When power fails in a robot joint, a sprung pin jumps up and catches a toothed wheel on the motor shaft; this piece guides the pin. It sits in a Ø7 hole through an aluminium plate 8 mm thick, though in the smallest joint only the upper 6 mm surrounds it. Take the plate's top as zero: the wheel turns from 2.5 to 4.0 mm. The pin is Ø4.96 and 8.5 long; lowered, its top is at 2.0, and it rises 2.2. A Ø3 spring inside it needs a floor at -7. Live motor windings lie under the plate. A tooth at full speed strikes the pin sideways with about 1 kN. A bearing seat lies 1 mm from the hole in the largest joint. 1,800 are needed yearly.

The blow comes above the guide, so the pin levers against its mouth. The guide therefore reaches to 2.0, only 0.5 mm under the wheel, and holds about 5.8 mm of the raised pin. The bore's edge then sees 1,000 / (5 × 5.8) + 6 × 1,000 × 4.45 / (5 × 5.8²) = 193 MPa. Even soft C45 bears that, as it yields at about 340 MPa, but the blows and the sliding pin would wear the mouth. So the guide is C45, turned, hardened and ground inside and out.

The Ø7 stem spreads the load in the aluminium. With 6 mm of support the peak is about 173 MPa, which 6061-T6 bears. A Ø9 head sits on the plate and sets the height.

The guide is a cup. Its 1 mm floor carries the spring and keeps pin and spring off the windings. A Ø1.5 vent lets air in as the pin rises and out as it is lowered, so the pin isn't slowed.

The stem is 0.02 mm under its hole and bonded, because a press fit would distort the bearing seat beside it.

The part in CadQuery (millimetres):

```python
"""Brake pin guide. A hardened cup. It holds 6 mm of the raised pin, up to 0.5 under the toothed wheel; its vented floor keeps pin and spring from the winding.
A tooth at full speed strikes with about 1 kN: 200 MPa on this bore, and 175 at most on the plate's."""

import cadquery as cq

EDGE = 0.3
BOND_PLAY = 0.02
PLATE_T = 6
PLATE_SPIGOT = 2
STAR_Z = 2.5
GUIDE_D, GUIDE_HEAD, GUIDE_TOP, GUIDE_END, GUIDE_FLOOR, GUIDE_VENT = 7, 9, STAR_Z - 0.5, -PLATE_T - PLATE_SPIGOT, 1, 1.5
PIN_D = 5


head = cq.Workplane("XY").circle(GUIDE_HEAD / 2).extrude(GUIDE_TOP)
shank = cq.Workplane("XY").circle((GUIDE_D - BOND_PLAY) / 2).extrude(GUIDE_END)

result = (
    head.union(shank)
    .faces("<Z").edges().chamfer(EDGE)
    .faces(">Z").workplane().hole(PIN_D, GUIDE_TOP - GUIDE_END - GUIDE_FLOOR)
    .faces(">Z").edges().chamfer(EDGE)
    .faces("<Z").workplane().hole(GUIDE_VENT)
)
```
